This is the top surface of a drone's left wing. Coordinates: x outboard from the aircraft's centre, y aft from the leading edge extended to the centre.

- It covers x = 92 to 1,120. Chord runs from 229 to 131 mm; the section is 13% thick with 4% camber.
- It meets the lower skins at the leading and trailing edges; a strip inside the nose laps that joint.
- Ribs support it, at most 190 mm apart.
- A boom pylon 27.9 mm wide comes up through it at x = 379, from y = 177 aft.
- A 5 mm air probe leaves the leading edge at x = 766.
- An aileron takes the last 40 mm of chord from x = 615 outward.
- Air load averages 0.8 kPa over the wing in a 3 g pull-up.
- Sun and rain, -10 to 40 °C; 100 a year.

At 100 a year a metre-long curved shell suits vacuum forming: one tool, minutes a piece, and no lay-up. I use ASA because it stands sunlight, and paint it. The tool is hollow, so the outer face touches it and the air side comes out true.

The wall is 1.1 mm, and up to 1.18 mm over the crown, where I allow for the sheet's free side. The ribs hold the form, and the skin spans between them. As the ribs slide on a round spar, which takes no twist from them, the upper and lower skins together also carry the wing's twist. The surface runs straight from the root section to the outer one, which keeps the tool simple. At the nose it stops 0.09 mm short of the parting plane, half the glue line to the lower skin.

The router then cuts the openings. The pylon's is 28.3 mm wide, 0.2 mm clear on each side. The aileron's starts 0.8 mm inboard of x = 615 and runs out through the skin's outer edge. A notch 8 mm wide and 2.6 mm deep in the leading edge lets the probe out.

The part in CadQuery (millimetres):

```python
"""Wing upper skin left."""

import math
import cadquery as cq

FOIL_SKIN = 1.1
CROWN = (30, 150, 0.08)  # first and last y of the wing's crown, and the allowance there for the free side of the formed sheet
BOND = 0.15
PARTING = 0.09  # half of the glue line between two formed halves

# The wing: x along the span, y along the chord, z normal to it
SWEEP = 0.021  # of the leading edge, mm a mm
CHORD = 238  # at x = 0
RAKE = -0.075  # of the trailing edge, mm a mm
THICKNESS = 0.13
CAMBER = 0.04
ROOT = 92
KNEE = 1120  # where the skins end and the tip begins
FLAP = (615, 1159)  # the control surface's inner and outer end
HORN = 812
HINGE_Z = 4.6

FLAP_CHORD = 40
FLAP_GAP = 0.4
PITOT_X = 766
BOOM_X = 379
SADDLE = 28


def curve(points):
    return cq.Edge.makeSpline(points, parameters=list(range(len(points))))


def between(first, second):
    """The outline between two curves that run the same way."""
    return cq.Wire.assembleEdges(
        [
            curve(first),
            cq.Edge.makeLine(first[-1], second[-1]),
            curve(second[::-1]),
            cq.Edge.makeLine(second[0], first[0]),
        ]
    )


def leading(x):
    return SWEEP * x


def trailing(x):
    return CHORD + RAKE * x


def ordinate(x, share):
    """The upper side of a NACA four-digit section with a blunt trailing edge."""
    chord = trailing(x) - leading(x)
    half = 5 * THICKNESS * (0.2969 * share**0.5 - 0.126 * share - 0.3516 * share**2 + 0.2843 * share**3 - 0.1036 * share**4)
    return cq.Vector(
        x,
        leading(x) + share * chord,
        4 * CAMBER * share * (1 - share) * chord + half * chord + (FOIL_SKIN + BOND) * share,
    )


def depth_at(x, y, inset):
    """How far an inner face lies under the surface."""
    y0, y1, allowance = CROWN
    y1 = min(y1, trailing(x) - FLAP_CHORD)
    if inset and y0 < y < y1:
        return inset + allowance * math.sin(math.pi * (y - y0) / (y1 - y0))
    return inset


def surface(x, inset=0.0):
    """Points from the leading to the trailing edge."""

    def along(u):
        return ordinate(x, 1 - math.cos(min(max(u, 0), 1) * math.pi / 2))

    ways = [cq.Vector(0, 0, 1)] + [(along(k / 24 + 1e-4) - along(k / 24 - 1e-4)).normalized() for k in range(1, 25)]
    return [along(k / 24) + cq.Vector(0, way.z, -way.y) * depth_at(x, along(k / 24).y, inset) for k, way in enumerate(ways)]


def skin(x0, x1):
    lift = cq.Vector(0, 0, PARTING)
    strips = []
    for x in (x0, x1):
        outer, inner = ([points[0] + lift, points[1] + lift, *points[2:]] for points in (surface(x), surface(x, FOIL_SKIN)))
        strips.append(between(outer, inner))
    return cq.Workplane(obj=cq.Solid.makeLoft(strips, True))


def from_horn(x):
    return (x - HORN) * math.hypot(1, RAKE)


def flap_room():
    """Cut in the frame of the control: on the hinge line at the horn, with x along the hinge."""
    hinge = cq.Plane(origin=(HORN, trailing(HORN) - FLAP_CHORD, HINGE_Z), xDir=(1, RAKE, 0), normal=(0, 0, 1))
    x0 = from_horn(FLAP[0]) - 2 * FLAP_GAP
    x1 = from_horn(FLAP[1]) + 2 * FLAP_GAP
    return cq.Workplane(hinge).center(x0, -FLAP_GAP).rect(x1 - x0, 60 + FLAP_GAP, centered=False).extrude(40, both=True)


SADDLE_NOTCH, PITOT_NOTCH = 176, (8, 2.6)  # where the boom comes up through the upper skin; width and depth


def saddle_room():
    width = SADDLE + 2 * BOND
    return (
        cq.Workplane("XY")
        .center(BOOM_X - width / 2, SADDLE_NOTCH)
        .rect(width, 250 - SADDLE_NOTCH, centered=False)
        .extrude(40, both=True)
    )


def pitot_room():
    return (
        cq.Workplane("XY")
        .center(PITOT_X - PITOT_NOTCH[0] / 2, 0)
        .rect(PITOT_NOTCH[0], leading(PITOT_X) + PITOT_NOTCH[1], centered=False)
        .extrude(20, both=True)
    )


result = skin(ROOT, KNEE).cut(flap_room()).cut(saddle_room()).cut(pitot_room())
```
